Two beams, front and rear, squeeze the lower yoke of a transformer's core and carry its three coils, in oil of up to 95 °C. Taking x from the middle limb, z from the top of the core's feet and y outward from the yoke's liner, each beam lies flat on that liner and takes M24 studs at x = ±830, z = 169 mm, M16 bolts down into the feet at x = ±630 and, at the rear only, M10 cleat screws from below at x = ±180 and ±450, all at y = 40 mm. At z = 300 mm, blocks of 60 x 70 mm press down with 40 kN each, 140 mm either side of every limb (x = 0 and ±630 mm), where a tie plate welded to the yoke side returns the force and a welded-in rib will prop the blocks' seat; the tank ends at x = ±1052 mm, and 400 alike are needed a year.

A flat back for the yoke, a ledge for the coils and another for the feet add up to a channel. No rolled channel has the section drawn, so I weld it from three S355 plates, 300 mm high with 80 mm flanges, 12 mm thick and 2000 mm long, with the seams bevelled from outside and dressed flush; it can be welded to ribs and tie plates, and is then painted against oil.

The open side faces away from the yoke, so the foot bolts can be reached. The height sets the upper flange at the blocks' level.

Each block's 40 kN acts 140 mm from a tie plate. At an outer limb, where the foot's bolt hole weakens the lower flange, the beam sees 40,000 × 140 / 360,000 = 16 MPa, so it stays stiff under the coils.

The web has 26 mm holes for the studs, the lower flange 18 mm holes for the foot bolts, and the upper flange four M10 threads. All lie symmetrically about the middle, so one piece serves front and rear.

The part in CadQuery (millimetres):

```python
"""Lower clamp."""

import cadquery as cq

SIDES = (-1, 1)
CLEAR = {5: 5.5, 6: 6.6, 8: 9, 10: 11, 12: 14, 16: 18, 20: 22, 24: 26}
SKID_H = 140
FLOOR_T = 12
FLOOR_Z = SKID_H + FLOOR_T
PACKETS = ((330, 40), (310, 69), (290, 88), (260, 109), (230, 125), (190, 140), (140, 154))
LIMB_PITCH = 630
YOKE_H, CORE_HALF = PACKETS[0][0], PACKETS[-1][1]
FOOT = (160, 660, 20)
FOOT_LINER_T = 4
FOOT_PAD_GAP = 12
FOOT_Z = FLOOR_Z + FOOT_PAD_GAP
FOOT_TOP = FOOT_Z + FOOT[2]
LOWER_YOKE_Z = FOOT_TOP + FOOT_LINER_T + YOKE_H / 2
FLITCH_T = 10
FLITCH_LINER_T = 1
CLAMP_LINER_T = FLITCH_LINER_T + FLITCH_T
CLAMP_L = 2000
CLAMP_FLANGE = 80
CLAMP_T = 12
LOWER_CLAMP_H = 300
CLAMP_Y, CLAMP_HOLE_Y = CORE_HALF + CLAMP_LINER_T, 205
YOKE_STUD_X = 830
CLEAT_XS = (-450, -180, 180, 450)


def sized(points, d):
    return [(x, y, d) for x, y in points]


def channel(length, h, flange, t, web=(), lower=(), upper=()):
    """A channel along x that stands on z = 0, its back on y = 0. Holes: web (x, z, d), flanges (x, y, d)."""
    part = (
        cq.Workplane("YZ")
        .polyline([(0, 0), (flange, 0), (flange, t), (t, t), (t, h - t), (flange, h - t), (flange, h), (0, h)])
        .close()
        .extrude(length / 2, both=True)
    )
    for x, z, d in web:
        part = part.cut(cq.Workplane("XZ").center(x, z).circle(d / 2).extrude(-t))
    for z, holes in ((0, lower), (h - t, upper)):
        for x, y, d in holes:
            part = part.cut(cq.Workplane("XY", origin=(x, y, z)).circle(d / 2).extrude(t))
    return part


def flange_spots(xs):
    return [(x, CLAMP_HOLE_Y - CLAMP_Y) for x in xs]


def flange_holes(x, bolt):
    return sized(flange_spots((-x, x)), CLEAR[bolt])


def yoke_stud_holes(z):
    return [(s * YOKE_STUD_X, z, CLEAR[24]) for s in SIDES]


LOWER_CLAMP_HOLES = dict(web=yoke_stud_holes(LOWER_YOKE_Z - FOOT_TOP), lower=flange_holes(LIMB_PITCH, 16), upper=[])
LOWER_CLAMP_THREADS = dict(upper=sized(flange_spots(CLEAT_XS), 10))
h = LOWER_CLAMP_H
holes = LOWER_CLAMP_HOLES
threads = LOWER_CLAMP_THREADS

result = channel(CLAMP_L, h, CLAMP_FLANGE, CLAMP_T, **{side: holes[side] + threads.get(side, []) for side in holes})
```
